Job: close the control box of a radio mower, 300 a year. The box sits on the deck under the machine's outer shell, where drips and damp air reach it, and its motor drivers give off heat.

Datum: the box's centre, on the deck. The box is a folded channel 284 mm long (x), 140 wide and 90 high. Its two long walls are there; both ends and the top are open. Cables leave through the wall at y +70 in rubber grommets, whose flanges are 37 mm across, centred 60 mm up, and stand 2.2 mm out.

The deck offers M5 studs at x ±155.5, y ±22. Wheel motors limit you to x ±175. A mechanic takes the lid off with the cables in place. It carries no load but its own weight.

The box lacks a top and two ends, so one folded piece supplies all three. It is a hat of 2 mm 5052 aluminium, which bends well, needs no paint and is light. Laser cutting makes the outline, holes and slots in one go.

The top is 289 × 145 mm outside, which leaves 0.5 mm to the box on each side. It stands 93.5 mm high, so it rests on its feet and not on the walls. The feet turn outward by 20 mm and take the four studs in 5.5 mm holes; they end at x ±164.5, inside the limit.

Along both long sides the edge turns down by 12 mm, so that drips fall outside the walls. It stops 3 mm above the grommets, and the lid lifts straight off past the cables.

Each end has nine upright slots, 24 × 4 mm, between 22 and 46 mm up, to let warm air through from end to end.

CAD program (build123d, mm):

```python
"""Control lid."""

import math
from build123d import *

def tan(degrees):
    return math.tan(math.radians(degrees))


SIDES = (-1, 1)
CLEAR = {3: 3.4, 4: 4.5, 5: 5.5, 6: 6.6, 8: 9, 10: 11}  # clearance holes, ISO 273 medium
CORNER_RELIEF = 0.5
FLANGE = 23
FLANGE_TAPER = 18
BOX_L, BOX_W, BOX_H, BOX_Y, BOX_T, BOX_PLAY, LID_FOOT = 284, 140, 90, -155, 2, 0.5, 20
LID_DRIP, LID_TAPER = 12, 10  # the lid's edges hang over the box's walls; the ends of these and of its feet
LID_X, LID_Y = [size / 2 + BOX_PLAY + BOX_T for size in (BOX_L, BOX_W)]  # the lid's outside
LID_STUDS = [(a * (LID_X + LID_FOOT - 9), BOX_Y + b * 22) for a in SIDES for b in SIDES]
BOX_VENTS, BOX_VENT_PITCH, BOX_VENT_L, BOX_VENT_W, BOX_VENT_Z = 9, 12, 24, 4, 34  # slots in each end wall


def outward(wall):
    """The outer normal of a wall whose corners run anticlockwise."""
    return sum((a.cross(b) for a, b in zip(wall, wall[1:] + wall[:1])), Vector()).normalized()


def flange(wall, edge, depth=FLANGE, taper=FLANGE_TAPER, way=None):
    """A wall that is folded from one edge of another: square inward, or along way."""
    a, b = wall[edge], wall[(edge + 1) % len(wall)]
    way, along = Vector(way).normalized() if way else -outward(wall), (b - a).normalized()
    return [b, a, a + way * depth + along * taper, b + way * depth - along * taper]


def fold(walls, t, back=0, radii=None):
    """Folded sheet: walls are outer faces drawn to their sharp corners. Each wall is bent from the first one that shares
    an edge with it, at an inner radius of t (or radii[its number]); other shared edges are open corner seams."""
    normals = [outward(w) for w in walls]
    edges = [list(zip(w, w[1:] + w[:1])) for w in walls]
    inset, bends = [[back] * len(w) for w in walls], {}
    for k in range(len(walls)):
        for j in range(k):
            for m, (a, b) in enumerate(edges[j]):
                for n, (c, d) in enumerate(edges[k]):
                    if (a - d).length + (b - c).length > 1e-3:
                        continue
                    angle, r = normals[j].get_angle(normals[k]), (radii or {}).get(k, t)
                    if k in bends:
                        inset[j][m] = inset[k][n] = t * tan(angle / 2) + 2 * back
                    else:
                        reach = r + t if normals[j].cross(normals[k]).dot(b - a) > 0 else -r
                        inset[j][m] = inset[k][n] = abs(reach) * tan(angle / 2)
                        bends[k] = (j, m, n, angle, reach)
    flats = []
    for wall, normal, sides, steps in zip(walls, normals, edges, inset):
        ways, flat = [(b - a).normalized() for a, b in sides], []
        for i, corner in enumerate(wall):
            turn = ways[i - 1].cross(ways[i]).dot(normal)
            flat.append(corner + (ways[i] * steps[i - 1] - ways[i - 1] * steps[i]) / turn)
        flats.append(flat)
        plane = Plane(flat[0], ways[0], normal)
        with BuildSketch(plane) as outline:
            Polygon(*[tuple(plane.to_local_coords(p))[:2] for p in flat], align=None)
        extrude(outline.sketch, amount=t, dir=-normal, clean=False)
    bent = {(j, m) for j, m, *_ in bends.values()}
    for k, (j, m, n, angle, reach) in bends.items():
        a, b = flats[j][m], flats[j][(m + 1) % len(flats[j])]
        along = (b - a).normalized()
        ends = sorted((flats[k][i % len(flats[k])] - a).dot(along) for i in (n, n + 1))
        relief = [CORNER_RELIEF * ((j, (m + i) % len(flats[j])) in bent) for i in SIDES]
        start, end = max(relief[0], ends[0]), min((b - a).length - relief[1], ends[1])
        with BuildSketch(Plane(a, along, normals[j].cross(along))) as section:
            with Locations((start, 0)):
                Rectangle(end - start, t, align=Align.MIN)
        revolve(section.sketch, Axis(a - normals[j] * reach, normals[j].cross(normals[k])), angle)


def pierce(places, d, depth):
    """Round holes that reach depth to each side of their places."""
    with Locations(*places):
        Cylinder(d / 2, 2 * depth, mode=Mode.SUBTRACT)


def floor_of(length, width, z=0):
    """A level wall that faces down."""
    return [Vector(a * length / 2, b * width / 2, z) for a, b in ((-1, -1), (-1, 1), (1, 1), (1, -1))]


def hat(half, width, height, foot, t, taper=0):
    """The walls of a hat section: a top, two legs at x = +-half, and two feet that stand on z = 0."""
    top = floor_of(2 * half, width, height)[::-1]
    legs = [flange(top, edge, height - t, 0) for edge in (0, 2)]
    return [top, *legs, *[flange(leg, 2, foot, taper, outward(leg)) for leg in legs]]


top, *ends = hat(LID_X, 2 * LID_Y, BOX_H + BOX_PLAY + BOX_T + 1, LID_FOOT, BOX_T, LID_TAPER)
with BuildPart() as lid:
    fold([top, *ends, *[flange(top, edge, LID_DRIP, LID_TAPER) for edge in (1, 3)]], BOX_T)
    pierce([(x, y - BOX_Y) for x, y in LID_STUDS], CLEAR[5], BOX_T)
    with BuildSketch(Plane.YZ):
        with Locations((0, BOX_VENT_Z)), GridLocations(BOX_VENT_PITCH, 0, BOX_VENTS, 1):
            SlotOverall(BOX_VENT_L, BOX_VENT_W, rotation=90)
    extrude(amount=LID_X, both=True, mode=Mode.SUBTRACT)

result = lid.part
```
